At the end of its outward stroke, a clamp cylinder's piston assembly needs a cushion against the rod cover. It travels with the rod.

The datum is the flat aluminium flange that it rests on, 39 mm across. An 18 mm steel collar rises from the flange's middle. The cover's stop face must come to rest 2 mm from the flange. That face is a ring from 26.2 to 32.4 mm in diameter, crossed by a 4 mm air notch. The cylinder bore is 40 mm, and air has to pass around the outside.

Speed on arrival is up to 200 mm/s. The swinging arm adds about 0.1 J, and the piston then pushes with 1,257 N at 1 MPa. The part must stay against the flange on the way back. Quantity is 3,000 a year.

The cushion is a flat ring, die cut from 2 mm urethane rubber sheet. The sheet's thickness sets the stopping position, and no mould is needed.

The bore is 17 mm, so the ring stretches by 1 mm over the 18 mm collar and grips it. That keeps it on the flange as the rod returns, without glue or a groove.

The outside is 34 mm. It covers the stop face with 0.8 mm to spare all round, so the face's edge doesn't cut into the ring's rim, and 3 mm stays open to the bore for air. The stop face has about 273 mm² after its notch, so 1,257 N presses with 4.6 MPa.

The part in FreeCAD (millimetres):

```python
"""Rod bumper."""

import FreeCAD as App
import Part
from FreeCAD import Vector

BUMPER_GRIP = 1
ROD_BUMPER_D = 34
ROD_BUMPER_THICK = 2
COLLAR_D = 18

disc = Part.makeCylinder(ROD_BUMPER_D / 2, ROD_BUMPER_THICK)
hole = Part.makeCylinder((COLLAR_D - BUMPER_GRIP) / 2, ROD_BUMPER_THICK + 2, Vector(0, 0, -1))
bumper = disc.cut(hole)

result = bumper
Part.show(result)
```
